This is the turning shell of a drone's outrunner motor: it holds the magnets outside the stator and drives the rotor hub. Heights are from the motor's mounting face, on the shaft axis.

- Magnet ring: steel, 110.08 mm outside, from 13 to 48 mm; it must stay tight when the motor is 60 K warmer.
- Stator coils reach 51 mm high; the air gap to the magnets is only 0.6 mm.
- Shaft: 14.03 mm seat from 54 mm upward, above a 20 mm collar whose face is at 54.
- Hub: flat disc at 63 mm, with four M5 screws on a 36 mm circle.
- A fixed housing with a 119 mm opening surrounds the motor up to 24 mm.
- 15 N m peak, 300 N axial thrust either way, 2,500 rpm.
- Rain and spray.
- 800 a year.

With a 0.6 mm air gap, magnet seat and shaft seat must run true to each other. The bell is therefore turned from 6061, and both seats are bored in one chucking. They stay free of the anodising.

The skirt is 114 mm outside and 2 mm thick, which leaves 2.5 mm to the housing. The ring's 0.08 mm of grip survives 0.08 / (110 x 11e-6) = 66 K of warming and stresses the skirt to at most 51 MPa at room temperature. At 60 K only 0.007 mm of grip is left; it presses with at most 0.17 MPa and, at a friction of 0.1, carries at most about 11 N m, less than the 15 N m peak. The ring is therefore shrunk into the warmed bell with retaining compound, of which 15 N m asks only 0.02 MPa of shear. A step at 48 mm stops the ring.

The crown's underside is at 54 mm, 3 mm above the coils, and rests on the shaft's collar. The crown is 3 mm thick with six 16 mm openings. Between them 15 N m makes less than 1 MPa of shear. A 56 mm boss rises to 63 mm; it gives the shaft 9 mm of seat and the four M5 threads the same depth.

The model, in build123d:

```python
"""Motor bell."""

import math
from collections import namedtuple
from build123d import *

def sin(degrees):
    return math.sin(math.radians(degrees))


def cos(degrees):
    return math.cos(math.radians(degrees))


def tan(degrees):
    return math.tan(math.radians(degrees))


DOWN = (0, 0, -1)
PITCH = {3: 0.5, 4: 0.7, 5: 0.8, 6: 1, 8: 1.25}
DRILL_POINT = 118
STATOR_STACK = 33
STATOR_Z = 14
BASE_H = STATOR_Z + STATOR_STACK
BELL_D, BELL_BORE, BELL_SKIRT, BELL_CEILING, BELL_TOP, BELL_BOSS, BELL_BOSS_D = 114, 110, 11, 54, 57, 63, 56
SHAFT_SEAT_D = 14
HUB_PCD = 36
Bore = namedtuple("Bore", "at along d depth blind tap pitch ream flat", defaults=(False, 0, 0, False, False))


def tapped(at, along, m, depth, blind=False, pitch=None):
    pitch = pitch or PITCH[m]
    return Bore(at, along, round((m - pitch) * 20) / 20, depth, blind, m, pitch)


def drilled_depth(hole):
    """How deep the drill's full diameter goes: past the thread in a blind hole."""
    return hole.depth + (3 * hole.pitch if hole.blind else 0)


def drill(holes):
    """Cuts the holes into the part that is being built."""
    for hole in holes:
        mouth, depth = Plane(hole.at, z_dir=hole.along), drilled_depth(hole)
        tools = [Solid.make_cylinder((hole.tap or hole.d) / 2, hole.depth, mouth)]
        if hole.blind and hole.tap:
            tools.append(Solid.make_cylinder(hole.d / 2, depth - hole.depth, mouth.offset(hole.depth)))
        if hole.blind and not hole.flat:
            tools.append(Solid.make_cone(hole.d / 2, 0, hole.d / 2 / tan(DRILL_POINT / 2), mouth.offset(depth)))
        add(tools, mode=Mode.SUBTRACT)


def polar(r, degrees):
    return r * cos(degrees), r * sin(degrees)


def circle_of(pcd, count, start=45):
    return [polar(pcd / 2, start + k * 360 / count) for k in range(count)]


def rounded_path(points, radii, closed):
    """Straights through the points, with an arc of the given radius at each corner."""
    points, corners = [Vector(p) for p in points], []
    for k, (here, r) in enumerate(zip(points, radii)):
        if not r or not closed and k in (0, len(points) - 1):
            corners.append((here, None, here))
            continue
        a, b = (points[k - 1] - here).normalized(), (points[(k + 1) % len(points)] - here).normalized()
        half = a.get_angle(b) / 2
        corners.append((here + a * (r / tan(half)), here + (a + b).normalized() * (r / sin(half) - r), here + b * (r / tan(half))))
    edges = []
    for k, (start, middle, end) in enumerate(corners):
        if middle is not None:
            edges.append(Edge.make_three_point_arc(start, middle, end))
        following = corners[(k + 1) % len(corners)][0]
        if (closed or k < len(corners) - 1) and (following - end).length > 1e-6:
            edges.append(Edge.make_line(end, following))
    return Wire(edges)


def outline(points, plane=Plane.XY, r=0):
    """A face through corners (x, y) or (x, y, radius), looking along the plane's normal."""
    face = Face(rounded_path([p[:2] for p in points], [p[2] if len(p) > 2 else r for p in points], True))
    return plane * (face if face.normal_at().Z > 0 else -face)


def turned(profile):
    """Revolves a profile of (radius, z) about z, in the part that is being built."""
    revolve(outline(profile, Plane.XZ), Axis.Z)


BELL = [(BELL_BORE / 2 + 0.4, BELL_SKIRT), (BELL_D / 2, BELL_SKIRT), (BELL_D / 2, BELL_TOP - 1), (BELL_D / 2 - 1, BELL_TOP), (BELL_BOSS_D / 2, BELL_TOP), (BELL_BOSS_D / 2, BELL_BOSS),
        (SHAFT_SEAT_D / 2, BELL_BOSS), (SHAFT_SEAT_D / 2, BELL_CEILING + 0.5), (SHAFT_SEAT_D / 2 + 0.5, BELL_CEILING), (BELL_BORE / 2 - 1.5, BELL_CEILING),
        (BELL_BORE / 2 - 1.5, BASE_H + 1), (BELL_BORE / 2, BASE_H + 1), (BELL_BORE / 2, BELL_SKIRT + 0.4)]
BELL_HOLES = [*(tapped((x, y, BELL_BOSS), DOWN, 5, BELL_BOSS - BELL_CEILING) for x, y in circle_of(HUB_PCD, 4)), *(Bore((x, y, BELL_TOP), DOWN, 16, BELL_TOP - BELL_CEILING) for x, y in circle_of(82, 6, 0))]

with BuildPart() as bell:
    turned(BELL)
    drill(BELL_HOLES)

result = bell.part
```
